When a mobile workshop heater is put away, its 5 m mains cord, 10 mm thick, is coiled and hung on the rear of the column. The part that holds the coil mounts on a flat, upright steel panel, 90 mm wide and 1.5 mm thick. The panel has two 5.5 mm holes side by side, 32 mm apart. The coil weighs about 1 kg and must not slip off while the heater is rolled over a threshold. People will also pull on the part, so allow 100 N downward at its outer end. Paint dust and knocks are normal. The yearly number is 2,000.

Six or seven turns of cord need a wide, shallow seat with a raised end. A strip of 3 mm S355 steel, 52 mm wide, gives that with two right-angle folds. It is laser cut, folded, tumbled to take off the sharp edges and powder coated.

The back runs 48 mm down from the screws before the first fold. The seat is 74 mm deep between back and tab, and the tab stands 37 mm above it, so the coil stays on over bumps. The tab narrows to half its width with round corners, so that loops slide over it easily. The inside bend radius is 6 mm.

With 100 N at the tab, 78 mm out, the first fold carries 7.8 Nm. On 52 x 3 mm that is 100 MPa. The two M5 screws share about 160 N of pull, because the long back props itself against the panel.

The part in CadQuery (millimetres):

```python
"""Cable hook, drawn lying on its back.

The origin is on the panel's face, midway between the two screws.
In use +X points down and +Z points out from the panel.
"""

import math
import cadquery as cq

HOOK_PITCH = 32
HOOK_W = 52
HOOK_T = 3
HOOK_R = 6
HOOK_DROP = 48
HOOK_REACH = 62
HOOK_TAB = 31


def make_cable_hook():
    w = HOOK_W / 2
    outer = HOOK_R + HOOK_T
    x = HOOK_DROP + outer
    z0 = outer
    z1 = outer + HOOK_REACH
    top = z1 + outer
    k = math.sqrt(0.5)

    # back, shelf and both bends, seen from the side
    body = (
        cq.Workplane("XZ")
        .moveTo(-12, 0)
        .lineTo(HOOK_DROP, 0)
        .threePointArc((HOOK_DROP + outer * k, z0 - outer * k), (x, z0))
        .lineTo(x, z1)
        .threePointArc((HOOK_DROP + outer * k, z1 + outer * k), (HOOK_DROP, top))
        .lineTo(HOOK_DROP, top - HOOK_T)
        .threePointArc((HOOK_DROP + HOOK_R * k, z1 + HOOK_R * k), (x - HOOK_T, z1))
        .lineTo(x - HOOK_T, z0)
        .threePointArc((HOOK_DROP + HOOK_R * k, z0 - HOOK_R * k), (HOOK_DROP, HOOK_T))
        .lineTo(-12, HOOK_T)
        .close()
        .extrude(w, both=True)
        .edges("|Z and <X")
        .fillet(5)
    )
    holes = (
        cq.Workplane("XY")
        .pushPoints([(0, s * HOOK_PITCH / 2) for s in (-1, 1)])
        .circle(5.5 / 2)
        .extrude(HOOK_T)
    )
    tab = (
        cq.Workplane("XY", origin=(HOOK_DROP, 0, top - HOOK_T))
        .polyline([(0, -w), (-HOOK_TAB, -w / 2), (-HOOK_TAB, w / 2), (0, w)])
        .close()
        .extrude(HOOK_T)
        .edges("|Z and <X")
        .fillet(16)
    )
    return body.cut(holes).union(tab)


result = make_cable_hook()
```
